A clear plastic magnifier needs a metal end that a clamp joint can grip, and this part provides it. The magnifier weighs 14 g and ends in a round spigot, 7.3 mm across and 8 mm long, behind a flat-faced boss 9.2 mm across; its lens centre lies 35 mm from that face. At the other end two plates, 5.6 mm apart, grip a 7.5 mm ball, whose centre is the datum. The plates' edges reach 6.0 mm from it, and they must swing at least 80° each way. Users aim the magnifier by its rim, so the joint can load this part with 0.4 N m. It has to look clean beside the clear plastic and not rust; 100,000 a year.

A clamp would bruise plastic, so the ball is steel and the magnifier is glued in. The part is turned from 9.5 mm bar of 11SMnPb30, drilled from the parted end and nickel plated. That stock size stands just outside the 9.2 mm boss, so the joint looks continuous.

The bore is 7.5 mm, which leaves 0.1 mm all round the spigot for glue, and 8.5 mm deep, which leaves 0.5 mm at the end so that the boss seats on the rim. The mouth is countersunk to 8.3 mm to lead the spigot in and hold surplus glue. The wall is 1.0 mm.

The body runs from 8 to 20 mm from the ball's centre, outside the plates' reach, and keeps 3.5 mm of solid metal behind the bore. The 4 mm neck has 0.8 mm of room on either side between the plates and bends with 64 MPa at 0.4 N m.

The part in CadQuery (millimetres):

```python
"""Lens socket."""

import math

import cadquery as cq

BALL_D, NECK_D, NECK_R, NECK_L = 7.5, 4, 1.5, 8
EDGE = 0.3
SOCKET_D, SOCKET_L = 9.525, 12
SOCKET_BORE, SOCKET_DEPTH, SOCKET_SINK = 7.5, 8.5, 8.3
SOCKET_STEPS = [(SOCKET_D, NECK_L, NECK_L + SOCKET_L)]


def ball_end():
    """Half section of a ball at the origin, with its neck up to the shoulder."""
    ball_r, r = BALL_D / 2, NECK_R - 0.01
    # centre of the fillet between ball and neck
    y = NECK_D / 2 + r
    x = math.sqrt((ball_r + r) ** 2 - y**2)
    k = ball_r / (ball_r + r)
    return (
        cq.Workplane("XY")
        .moveTo(-ball_r, 0)
        .threePointArc((0, ball_r), (x * k, y * k))
        .tangentArcPoint((x, NECK_D / 2), relative=False)
        .lineTo(NECK_L - r, NECK_D / 2)
        .tangentArcPoint((NECK_L, y), relative=False)
    )


def ball_piece(*steps):
    """A ball and neck, then round steps (diameter, from, to) along x; the last has broken edges."""
    section = ball_end()
    for d, start, end in steps[:-1]:
        section = section.lineTo(start, d / 2).lineTo(end, d / 2)
    d, start, end = steps[-1]
    return (
        section.lineTo(start, d / 2 - EDGE)
        .lineTo(start + EDGE, d / 2)
        .lineTo(end - EDGE, d / 2)
        .lineTo(end, d / 2 - EDGE)
        .lineTo(end, 0)
        .close()
        .revolve(360, (0, 0, 0), (1, 0, 0))
    )


socket = (
    ball_piece(*SOCKET_STEPS)
    .faces(">X")
    .workplane(origin=(0, 0, 0))
    .cskHole(SOCKET_BORE, SOCKET_SINK, 90, SOCKET_DEPTH)
)

result = socket
```
